In front of a stone polisher's carriage a welded box, 450 mm wide outside, holds the vertical spindle's sleeve between two lift cylinders, and one plate is needed for each flank. From the spindle's axis, the carriage plate is 215 mm behind and the back of the box's front plate 200 mm ahead; the removable lid lies 415 mm above the floor plate, and the cylinders, 89 mm across, are centred 168 mm to either side. The lid carries the cylinders, which push it up with as much as 4 kN, and steadies the sleeve against the belts, whose pull reaches the lid as 5 kN backward; 120 are needed a year.

Thickness is settled by the cylinder. Its flank reaches 168 + 44.5 = 212.5 mm from the axis, and the box's outer face is at 225. A 10 mm plate leaves 2.5 mm clear, while 15 mm would foul it.

The plate is S235, 415 x 415 mm, laser-cut, then drilled and tapped in a jig. It is welded to floor, carriage and front plate, so it carries the belt pull in its own plane.

The lid must come off, so the top edge has four M6 threads, 13 mm deep, at 70 and 170 mm either side of the axis. The upward push is 4 kN / 8 = 0.5 kN a screw. Half the belt pull, 2.5 kN, is held by friction: with the push taken off each screw's 9 kN, 4 x 8.5 kN x 0.15 = 5.1 kN. M6 leaves 2 mm of metal on each side of the thread.

The model, in build123d:

```python
"""Box side, drawn lying flat: x runs backward from the spindle's axis, y upward from the floor plate, z through the thickness."""

import functools
from build123d import *

Y = Vector(0, 1, 0)
Z = Vector(0, 0, 1)
SPINDLE_Y = -490  # from the beam's middle
COARSE = {3: 0.5, 4: 0.7, 5: 0.8, 6: 1, 8: 1.25, 10: 1.5, 12: 1.75, 16: 2, 20: 2.5}
BEAM_W = 450
TRACK = (90, 140, 10)
SADDLE_OFFSET = 40
SADDLE_Y = BEAM_W / 2 + TRACK[2] + SADDLE_OFFSET
BOX_D = 425
BOX_Z = 1267
BOX_TOP_Z = 1712
BOX_WALL = 10
BOX_PLATE = 15
BOX_H = BOX_TOP_Z - BOX_Z - 2 * BOX_PLATE
BOX_BACK = -SADDLE_Y - SPINDLE_Y  # from the spindle's axis
BOX_FRONT = BOX_BACK - BOX_D
LID_SCREW_YS = (-170, -70, 70, 170)


def piece(build):
    """Builds a piece once. Its holes and threads stay with it as .features."""
    @functools.cache
    @functools.wraps(build)
    def built(*sizes):
        piece.features = {"holes": [], "threads": [], "keys": []}
        part = build(*sizes)
        part.features = piece.features
        return part
    return built


def block(xs, ys, zs, r=0, mode=Mode.ADD):
    """A box between limits; a single number is a width about the middle. r rounds its upright edges."""
    (x0, x1), (y0, y1), (z0, z1) = [sorted(v) if isinstance(v, tuple) else (-v / 2, v / 2) for v in (xs, ys, zs)]
    with BuildSketch(Plane.XY.offset(z0)) as sketch:
        with Locations(((x0 + x1) / 2, (y0 + y1) / 2)):
            RectangleRounded(x1 - x0, y1 - y0, r) if r else Rectangle(x1 - x0, y1 - y0)
    extrude(sketch.sketch, z1 - z0, mode=mode)


def pins(d, points, along, depth):
    return [Solid.make_cylinder(d / 2, depth, Plane(origin=p, z_dir=along)) for p in points]


def thread(d, pitch, start, along, length, male=False):
    piece.features["threads"].append({"male": male, "d": d, "pitch": pitch, "from": list(start), "to": list(Vector(start) + along * length)})


def tap(m, points, depth, along=-Z, blind=False, pitch=None, passage=None):
    """Tapped holes; a blind one is drilled three pitches deeper, or on to the depth passage."""
    pitch = pitch or COARSE[m]
    core = round(m - pitch + 0.01, 1)
    add(pins(m, points, along, depth), mode=Mode.SUBTRACT)
    if blind:
        add(pins(core, points, along, passage or depth + 3 * pitch), mode=Mode.SUBTRACT)
    for p in points:
        thread(m, pitch, p, along, depth)
        piece.features["holes"].append(dict(at=tuple(p), along=tuple(along), d=core, depth=depth, tap=m, pitch=pitch, passage=passage, blind=blind))


@piece
def make_box_side():
    with BuildPart() as side:
        block((BOX_FRONT + BOX_WALL, BOX_BACK), (0, BOX_H), (0, BOX_WALL))
        tap(6, [(y, BOX_H, BOX_WALL / 2) for y in LID_SCREW_YS], 13, -Y, blind=True)
    return side.part


result = make_box_side()
```
